In the frame of a commode chair, pairs of round tubes stand side by side and are bolted together. This part sits between them at every bolt.

- Tubes: aluminium, 25.4 mm outside, parallel, axes 26.4 mm apart.
- Bolt: M6, square to both tubes, through 6.6 mm holes; the next bolt is 50 mm away.
- Clamp force about 3 kN, which must not dent the tubes or slacken as the frame rocks.
- Wet rooms; it must not corrode the aluminium.
- 240,000 a year.

Two bare round tubes would touch along a line, dent there and rock. The spacer turns that line into two saddles, each cut to the tube's 12.7 mm radius, which also stop the tubes from twisting against each other.

The tube spacing leaves 1 mm at the waist. At a diameter of 16 mm the saddles wrap far enough to grow to about 6.5 mm thick at their outer edges. With the 6.6 mm bolt hole taken out, 167 mm² carries the clamp: 3000/167 = 18 MPa.

That load stays on for years, so I use nylon with 30 % glass, which creeps far less than plain plastic. It also adds no further metal to a wet joint. At this quantity it is injection moulded, with a straight pull along the bolt and 1.5 degrees of draft from the middle. Both faces are alike, so it cannot be fitted upside down.

The part in CadQuery (millimetres):

```python
"""Spacer. Seats two tubes side by side along y, on the bolt along z."""

import cadquery as cq

TUBE_D = 25.4
TUBE_R = TUBE_D / 2
SPACER_D, SPACER_WAIST = 16, 1  # saddle faces of the spacers
TUBE_PITCH = TUBE_D + SPACER_WAIST
M6_HOLE = 6.6
DRAFT = 1.5
SIDES = (-1, 1)

tubes = (
    cq.Workplane("XZ")
    .pushPoints([(0, s * TUBE_PITCH / 2) for s in SIDES])
    .circle(TUBE_R)
    .extrude(TUBE_D / 2, both=True)
)
bolt = cq.Workplane("XY").circle(M6_HOLE / 2).extrude(SPACER_D, both=True)

spacer = (
    cq.Workplane("XY")
    .circle(SPACER_D / 2)
    .extrude(SPACER_D / 4, both=True, taper=DRAFT)
    .cut(tubes)
    .cut(bolt)
)

result = spacer
```
